This end wall closes a dark chamber at 37 °C in a microplate reader, holds one end of both drawer rails and lets the drawer out. With y in mm rearward from the beam axis and z up from the chassis, the 8 mm rails enter at y ±64, z 37, and their spacing may differ from the carriage's by up to 0.4; the drawer passes at y -51.9 to +54.6, z 28 to 44, with a plate up to z 52 and a lever beside it that stands at y -55.6 inside the wall and reaches y -57.1 there as it swings. M4 screws at y ±42 and 3 mm dowels at y -60 and +76 join it to the chassis, and M3 screws and dowels at the same places join it to a hood at z 67, which is 168.6 wide inside, from y -76.3. Outside, a door frame needs M3 threads at y ±50, z 62.5, and a 4 mm door switch sits at y 30, z 61.5. Each rail brings about 5 N, the carriage can strike the inner face with the motor's 41 N, and yearly need is 1,200.

Rails, drawer opening, door frame and hood all take their position from this wall, so it is milled from 6061-T6 plate, with the rail seats and the opening cut in one set-up. Black anodising keeps stray light down in the chamber.

The forces are small: 5 N on an 8 x 8 mm rail seat is 0.08 MPa. The 8 mm thickness serves the screws in the edges instead, and leaves 2 mm of metal on either side of an M4 thread.

The rear rail sits in a close 8.02 mm hole and guides the carriage. The front rail lies in a slot with 0.4 mm of float either way, so an error in rail spacing does not bind the drawer.

The opening is 116 x 31 mm with 4.5 mm corners for the cutter. Its width leaves 2.4 mm beside the lever, which stands inside the wall when the drawer is out, and 0.9 mm when the lever swings to its stop as an empty drawer starts in. Dowels pressed into the lower and upper edges line the chassis up with the hood.

The part in build123d (millimetres):

```python
"""Right wall."""

import functools
from build123d import *

AXIS_Y = 102
MOUTH_Z = (87, 116)
FRAME_SCREWS = [(-50, 122.5), (50, 122.5)]
HINGE_Z = 81.5
HALL = (4, 12)
DOOR_MAGNET = (-30, 40)
DECK = 60
CHAMBER_Y = (26, 194)
CHAMBER_Z = 127
END_T = 8
HOOD_T = 2
END_SCREWS_Y = (60, 144)
END_DOWELS_Y = (42, 178)
WALL_OPENING = (116, 31)
RAILS_Y = (38, 166)
RAIL_Z = 97
RAIL_D = 8
RAIL_FLOAT = 0.4
PITCH = {2.5: 0.45, 3: 0.5, 4: 0.7, 5: 0.8, 6: 1}
DOWEL_TIGHT = 2.98
DOWEL_DEPTH = 7
CUT, LOW, HIGH = Mode.SUBTRACT, (Align.CENTER, Align.CENTER, Align.MIN), (Align.CENTER, Align.CENTER, Align.MAX)
Y = Vector(0, 1, 0)
Z = Vector(0, 0, 1)


def mid(span):
    return (span[0] + span[1]) / 2


def length(span):
    return span[1] - span[0]


def seat(point, out=Z):
    """A place on a face, with its z pointing out of the face."""
    return Plane(origin=point, z_dir=out).location


DOOR_SWITCH = (AXIS_Y - DOOR_MAGNET[0], HINGE_Z + DOOR_MAGNET[1])


def block(xs, ys, zs, mode=Mode.ADD):
    with Locations((xs[0], ys[0], zs[0])):
        Box(length(xs), length(ys), length(zs), align=Align.MIN, mode=mode)


def disc(d, z0, z1, points=((0, 0),), mode=Mode.ADD):
    with Locations(*[(x, y, z0) for x, y in points]):
        Cylinder(d / 2, z1 - z0, align=LOW, mode=mode)


def drill(places, d, depth):
    with Locations(*places):
        Cylinder(d / 2, depth, align=HIGH, mode=CUT)


def tap(places, d, depth):
    """Blind threads, drilled four pitches deeper."""
    drill(places, d, depth)
    drill(places, d - PITCH[d], depth + 4 * PITCH[d])


def prism(xs, ys, z, height, taper=0, r=0, plane=Plane.XY):
    """A rounded rectangle at z, extruded with draft."""
    with BuildPart() as part:
        with BuildSketch(plane.offset(z)), Locations((mid(xs), mid(ys))):
            RectangleRounded(length(xs), length(ys), r) if r else Rectangle(length(xs), length(ys))
        extrude(amount=height, taper=taper)
    return part.part


def around(centre, size, grow=0):
    """The spans of a rectangle."""
    return [(c - s / 2 - grow, c + s / 2 + grow) for c, s in zip(centre, size)]


@functools.cache
def end_wall():
    """Drawn flat: x is the distance rearward from the beam axis + 102, y the height over the chassis + 60, and z runs outward from the inner face. The rear rail guides the carriage; the front one finds its own place in a slot."""
    with BuildPart() as part:
        block(CHAMBER_Y, (DECK, CHAMBER_Z), (0, END_T))
        fillet(part.edges().filter_by(Axis.Z).group_by(Axis.Y)[-1], HOOD_T)
        disc(RAIL_D + 0.02, 0, END_T, [(RAILS_Y[1], RAIL_Z)], CUT)
        with BuildSketch(), Locations((RAILS_Y[0], RAIL_Z)):
            SlotCenterToCenter(2 * RAIL_FLOAT, RAIL_D + 0.04)
        extrude(amount=END_T, mode=CUT)
        tap([seat((y, DECK, END_T / 2), -Y) for y in END_SCREWS_Y], 4, 9)
        tap([seat((y, CHAMBER_Z, END_T / 2), Y) for y in END_SCREWS_Y], 3, 6)
    return part.part


with BuildPart() as part:
    add(end_wall())
    add(prism(*around((AXIS_Y, MOUTH_Z[1] - WALL_OPENING[1] / 2), WALL_OPENING), 0, END_T, r=4.5), mode=CUT)
    disc(HALL[0] + 0.1, 0, END_T, [DOOR_SWITCH], CUT)
    drill([seat((y, z, END_T / 2), out) for y in END_DOWELS_Y for z, out in ((DECK, -Y), (CHAMBER_Z, Y))], DOWEL_TIGHT, DOWEL_DEPTH)
    disc(3, 0, END_T, [(AXIS_Y + y, z) for y, z in FRAME_SCREWS], CUT)

result = part.part
```
